A ring lamp needs a cover that blends the light of many small LEDs, on a board 5.4 mm behind the housing's front seam, into one even ring; LEDs of one tone are 19 mm apart at mid-width, and 29 mm at four joints in the board. From that seam the housing has two lips, 5 mm high and 1.5 mm thick, with inner faces at radii of 223.5 and 157.5 mm; 12 windows in the outer lip and 8 in the inner, evenly spaced with the lamp's top midway between two of each row, are 12.2 mm wide and 2.2 mm high, starting at the seam. From 3 mm up, the lips' inner faces slope back, by 0.9 mm at the top, to lead the cover in. It is pressed on by hand, must stay on when the lamp hangs face down, and may run 30 °C warmer than the room. Yearly need is 20,000.

Opal polycarbonate scatters the light and stands the warmth. It is injection moulded as a domed ring with a 2 mm wall, 2.3 mm at the shoulders, without ribs or screws, which would show as shadows.

The dome rises 23 mm above the seam, so its inside is about 26 mm from the board, more than the usual 19 mm between LEDs of one tone but less than the 29 mm at the joints, where evenness must be tested. Corners of 13 mm radius carry the glow round to the sides.

The ring nests between the lips with 0.5 mm of play at each. Polycarbonate 30 °C warmer grows about 0.43 mm at the outer radius, so it does not jam even if the housing stays cool.

Twenty tabs, 12 mm wide and 2 mm high, reach 0.8 mm into the windows. They are square, so they hold when the lamp faces down, and the lips' slopes lead them in. The ring's tall sides flex by the 0.8 mm; the lips, only 5 mm high, are far stiffer and hardly move.

CAD program (FreeCAD, mm):

```python
"""Diffuser."""

import FreeCAD as App
import Part
from FreeCAD import Vector
from math import radians, sqrt, tan

DRAFT = 0.6
RING_R, OPENING_R = 225, 156
MID_R, BAND = (RING_R + OPENING_R) / 2, (RING_R - OPENING_R) / 2
DOME_H = 23
CROWN = 6
DOME_ROUND = 13
DOME_WALL = 2
LIP_T = 1.5
SEAM = 0.5
TAB_W, TAB_H, TAB_CATCH, OUTER_TABS, INNER_TABS = 12, 2, 0.8, 12, 8  # the diffuser's, in windows of both lips

AXIS = Vector(0, 0, 1)


def rect(w, h, z):
    """A centred rectangle at height z."""
    x, y = w / 2, h / 2
    return Part.makePolygon(
        [Vector(-x, -y, z), Vector(x, -y, z), Vector(x, y, z), Vector(-x, y, z), Vector(-x, -y, z)]
    )


def block(w, h, rise, taper=DRAFT):
    """A drafted block on a base of w x h."""
    less = 2 * rise * tan(radians(taper))
    return Part.makeLoft([rect(w, h, 0), rect(w - less, h - less, rise)], True, True)


def dome(inset):
    """The diffuser's section, so far inside its skin, turned about the ring's axis."""
    half, top = BAND - LIP_T - SEAM - inset, DOME_H - inset
    foot, shoulder = Vector(half, 0, 0), Vector(half - 0.4, 0, top - CROWN)
    crown_r = (shoulder.x**2 + CROWN**2) / (2 * CROWN)
    crown_centre = Vector(0, 0, top - crown_r)

    # the round touches the side and the crown from within
    round_r = DOME_ROUND - inset
    up = (shoulder - foot).normalize()
    inward = Vector(-up.z, 0, up.x)
    start = foot + inward * round_r - crown_centre
    along = start.dot(up)
    rise = sqrt(along**2 - start.dot(start) + (crown_r - round_r) ** 2) - along
    side_end = foot + up * rise
    round_centre = side_end + inward * round_r
    out = (round_centre - crown_centre).normalize()
    crown_end = crown_centre + out * crown_r
    round_mid = round_centre + (out - inward).normalize() * round_r

    right = [foot, side_end, round_mid, crown_end]
    left = [Vector(-p.x, 0, p.z) for p in right]
    section = Part.Face(
        Part.Wire(
            [
                Part.LineSegment(right[0], right[1]).toShape(),
                Part.Arc(right[1], right[2], right[3]).toShape(),
                Part.Arc(right[3], Vector(0, 0, top), left[3]).toShape(),
                Part.Arc(left[3], left[2], left[1]).toShape(),
                Part.LineSegment(left[1], left[0]).toShape(),
                Part.LineSegment(left[0], right[0]).toShape(),
            ]
        )
    )
    section.translate(Vector(MID_R, 0, 0))
    return section.revolve(Vector(0, 0, 0), AXIS, 360)


diffuser = dome(0).cut(dome(DOME_WALL))

# square tabs that catch in the windows of the housing's lips
reach = TAB_CATCH + SEAM + DOME_WALL / 2
inward = LIP_T - TAB_CATCH + reach / 2
tab = block(reach, TAB_W, TAB_H)
tabs = []
for r, count in ((RING_R - inward, OUTER_TABS), (OPENING_R + inward, INNER_TABS)):
    for i in range(count):
        turn = App.Rotation(AXIS, (180 + 360 * i) / count)
        placed = tab.copy()
        placed.Placement = App.Placement(turn.multVec(Vector(r, 0, 0)), turn)
        tabs.append(placed)
diffuser = diffuser.multiFuse(tabs).removeSplitter()

result = diffuser
Part.show(result)
```
